To shed heat from compressed air, a steel pipe of 18 mm outside diameter carries 57 fins, spaced 6 mm apart. They are slid on from one end, round a bend of 325 mm radius, and hard soldered in place with a torch. A flywheel blows air across them; the pipe can exceed 200 °C. At 400 compressors a year this comes to 22,800 fins, so each must cost next to nothing and need no sorting or turning the right way round.

With nearly 23,000 a year, a die pays even for so small a part. A compound die cuts the bore and the rim in one stroke, which also keeps them concentric. The disc is the same both ways round, so it can be picked up blind.

It measures 34 mm outside. Its two faces and rim add 1,400 mm² to each 6 mm of pipe, whose bare surface there is 340 mm². With the pipe left showing between fins, the cooling surface grows about five times.

The bore is 18.4 mm, which leaves 0.4 mm of play on a pipe of nominal size. The disc is only 1 mm thick, so the curve itself takes up next to no play, but bending also flattens the pipe, whose wall is 1.5 mm, and can widen it by 0.1 to 0.3 mm; the tube may come 0.08 mm over size as well. At the worst the pipe is then 18.38 mm across, which the bore just clears; one of 18.1 mm would be 0.28 mm too small, and the fins would jam on the bend. The hard solder is a kind that builds a fillet across the wider gap. DC01 sheet blanks cleanly and bears the torch. Tumbling removes the burrs, and the fins are painted with the pipe.

The part in CadQuery (millimetres):

```python
"""Cooling fin."""

import cadquery as cq

PIPE_D = 18
PIPE_FIN_D = 34
PIPE_FIN_T = 1
BORE_PLAY = 0.4  # bending widens the pipe by up to 0.3, and the tube may be 0.08 over size

result = (
    cq.Workplane("XY", origin=(0, 0, -PIPE_FIN_T / 2))
    .circle(PIPE_FIN_D / 2)
    .circle((PIPE_D + BORE_PLAY) / 2)
    .extrude(PIPE_FIN_T)
)
```
